One block under a carriage's side ledge must share grease out to five points and also carry the limit switch. Datum: the ledge's underside at the ledge's own mid-length; y is measured outward from the rail's centreline.

1. Four M12 screws come down through the ledge at x = ±26, y = 54 and 78.
2. A dispenser with an M12 thread and 52 mm diameter screws in from the front.
3. Five metering fittings, M8, 11 mm across flats, face the rail.
4. The switch's mounting face is at x = −60. Its two M5 screws are at y = 47, 15 and 45 mm below the ledge.
5. Room: 71 mm below the ledge, where the heads of the bed's jack screws pass under, and outward to y = 93.
6. Grease, coolant and chips; 200 a year.

Everything here is a hole, so the part is a plain block of 120 × 56 × 65 mm, sawn from 6061-T6 bar and drilled from four sides. Aluminium drills fast and needs no coating against coolant.

The length puts the rear face at x = −60, where the switch needs it. A 10.2 mm gallery runs in from the front, 40 mm below the ledge, so the 52 mm dispenser clears the ledge by 14 mm and the jack screws' heads by 5 mm. The gallery's mouth is tapped for the dispenser. It stops just past the last outlet, so its far end needs no plug.

Five 4 mm passages join it from the rail side, at 18 mm pitch. The fittings are 12.7 mm over their corners, which leaves about 5 mm between them for a thin spanner. A wider pitch would push the last outlet toward the lower switch screw; as it is, more than 6 mm of metal stays between them. The M12 threads are 23 mm deep and end above the gallery.

CAD program (CadQuery, mm):

```python
"""Manifold. Here y starts at the track's middle and z at the floor: the rail's centreline is at y = 318, the ledge's underside at z = 245."""

import math
import cadquery as cq

PITCH = {5: 0.8, 8: 1.25, 12: 1.75}  # ISO 261
LEAD = 0.5  # lead-in of tapped holes
RUN_OUT = 2.5  # pitches drilled beyond a blind thread
POINT = 140
UP = (0, 0, 1)
AHEAD = (1, 0, 0)
BACK = (-1, 0, 0)
NEAR = (0, -1, 0)


def grid(xs, ys, z):
    return [(x, y, z) for y in ys for x in xs]


def both(value):
    return -value, value


GREASE_Z = 205
BEAM_UNDER = 245
LEDGE_SCREW_X = 26
LEDGE_SCREW_Y = (372, 396)
MANIFOLD, MANIFOLD_Y, OUTLET_X = (120, 56, 65), 380, (-36, -18, 0, 18, 36)
SWITCH_Y = 365
SWITCH_SCREW_Z = (200, 230)

# name, kind, diameter, depth, places, direction out of the hole
MANIFOLD_HOLES = [
    ("ledge screws", "tap", 12, 23, grid(both(LEDGE_SCREW_X), LEDGE_SCREW_Y, BEAM_UNDER), UP),
    ("dispenser port", "tap", 12, 10, [(MANIFOLD[0] / 2, MANIFOLD_Y, GREASE_Z)], AHEAD),
    ("gallery", "drill", 10.2, MANIFOLD[0] / 2 - OUTLET_X[0] + 4, [(MANIFOLD[0] / 2, MANIFOLD_Y, GREASE_Z)], AHEAD),
    ("outlets", "tap", 8, 10, grid(OUTLET_X, [MANIFOLD_Y - MANIFOLD[1] / 2], GREASE_Z), NEAR),
    ("outlet passages", "drill", 4, MANIFOLD[1] / 2, grid(OUTLET_X, [MANIFOLD_Y - MANIFOLD[1] / 2], GREASE_Z), NEAR),
    ("switch screws", "tap", 5, 12, [(-MANIFOLD[0] / 2, SWITCH_Y, z) for z in SWITCH_SCREW_Z], BACK)]


def pilot(kind, d, depth):
    """Diameter and depth of the drilled hole under a thread."""
    if kind == "tap":
        return round(d - PITCH[d], 1), depth + RUN_OUT * PITCH[d]
    return d, depth


def hole_shape(kind, d, depth):
    pilot_d, pilot_depth = pilot(kind, d, depth)
    if kind == "tap":
        section = [(0, 0), (d / 2 + LEAD, 0), (d / 2, -LEAD), (d / 2, -depth), (pilot_d / 2, -depth)]
    else:
        section = [(0, 0), (d / 2, 0)]
    section += [(pilot_d / 2, -pilot_depth), (0, -pilot_depth - pilot_d / 2 / math.tan(math.radians(POINT / 2)))]
    return cq.Workplane("XZ").polyline(section).close().revolve(360, (0, 0, 0), (0, 1, 0)).val()


manifold = cq.Workplane(origin=(0, MANIFOLD_Y, BEAM_UNDER - MANIFOLD[2])).box(*MANIFOLD, centered=(True, True, False))
for name, kind, d, depth, places, out in MANIFOLD_HOLES:
    shape = hole_shape(kind, d, depth)
    for at in places:
        manifold = manifold.cut(shape.moved(cq.Plane(origin=at, normal=out).location))

result = manifold
```
